The stroke of an air cylinder ends when a steel nut on its rod lands on this part. Heights count from the floor of its recess in an aluminium plate; the recess is 34 mm across and 4 mm deep.

- The nut's flat face, 34 mm across with a 17.5 mm mouth, must stop at z = 17. Cuts in the nut take away about a fifth of the contact.
- A rubber ring, 34 outside, 24 inside and 10 mm thick, is glued on round the landing face. It must be squeezed 2.5 mm before steel meets steel.
- The rod is 15.875 mm and must not touch.

Steady load is 6.8 kN; 6 kg arrives at up to 500 mm/s. The stop height must not wear, and the part must stay put in the plate. 300 a year.

A stop height that must last under repeated blows asks for hard steel. I turn the washer from O1, harden it to 56 HRC and grind it.

It has two levels. A flange 9.5 mm thick carries the rubber, whose top then lies at 19.5 mm. A central anvil rises to 17 mm, so the nut squeezes the rubber by exactly 2.5 mm before it lands.

The anvil is 23 mm across, which leaves 0.5 mm inside the rubber ring. After the nut's cuts about 120 mm² of contact remains, or 56 MPa. The flange spreads the same load over some 600 mm² of aluminium, about 11 MPa. A 0.5 mm radius eases the corner between the two levels.

The hole is 17 mm and clears the rod by 0.56 mm all round. The outside is 34.05 mm, a press fit in the recess.

The part in CadQuery (millimetres):

```python
"""Strike washer. The buffer lies round its raised anvil, on which the stop nut lands."""

import cadquery as cq

stages = 3
plate_t = 21.5
barrel_len = 73
stroke = 50
stage_pitch = plate_t + barrel_len
lead_in = 0.5
edge_break = 0.3
spigot_h = 2.5
rod_proud = 15
rod_lead = 1
web_t = 1.5
seal_seat_len = 3.5
bush_floor = web_t + seal_seat_len  # from the spigot's face
piston_h = 16
end_gap = 1
shortest_stroke = 6
stop_nut_h = 14
stop_skirt_h = 4
washer_seat_d, washer_seat_h, washer_press = 34, 4, 0.05
washer_hole_d, anvil_d, anvil_root_r = 17, 23, 0.5  # the washer clears the rod, and guides nothing
buffer_t = 10
buffer_proud = 2.5
boss_h = 9
face_z = rod_proud
plate_z = [face_z + k * stage_pitch for k in range(stages + 1)]
piston_z = [z - spigot_h - end_gap - piston_h for z in plate_z[1:]]
top_z = plate_z[-1] + plate_t
tail_z = piston_z[-1] + piston_h
tail_len = end_gap + bush_floor + stroke + rod_lead  # at full stroke its chrome still fills the rear seal
stop_setting = stroke - shortest_stroke
clip_height = tail_len + stop_setting + stop_nut_h - stop_skirt_h  # on the tail rod
stop_nut_z = tail_z + clip_height - stop_nut_h
washer_z = top_z + boss_h - washer_seat_h
washer_h = stop_nut_z - stroke - washer_z
washer_t = washer_h + buffer_proud - buffer_t

outer, anvil, hole = (washer_seat_d + washer_press) / 2, anvil_d / 2, washer_hole_d / 2
washer = (
    cq.Workplane("XZ")
    .moveTo(hole, edge_break)
    .lineTo(hole + edge_break, 0)
    .lineTo(outer - lead_in, 0)
    .lineTo(outer, lead_in)
    .lineTo(outer, washer_t - edge_break)
    .lineTo(outer - edge_break, washer_t)
    .lineTo(anvil + anvil_root_r, washer_t)
    .tangentArcPoint((anvil, washer_t + anvil_root_r), relative=False)
    .lineTo(anvil, washer_h - edge_break)
    .lineTo(anvil - edge_break, washer_h)
    .lineTo(hole + edge_break, washer_h)
    .lineTo(hole, washer_h - edge_break)
    .close()
    .revolve(360, (0, 0, 0), (0, 1, 0))
)

result = washer
```
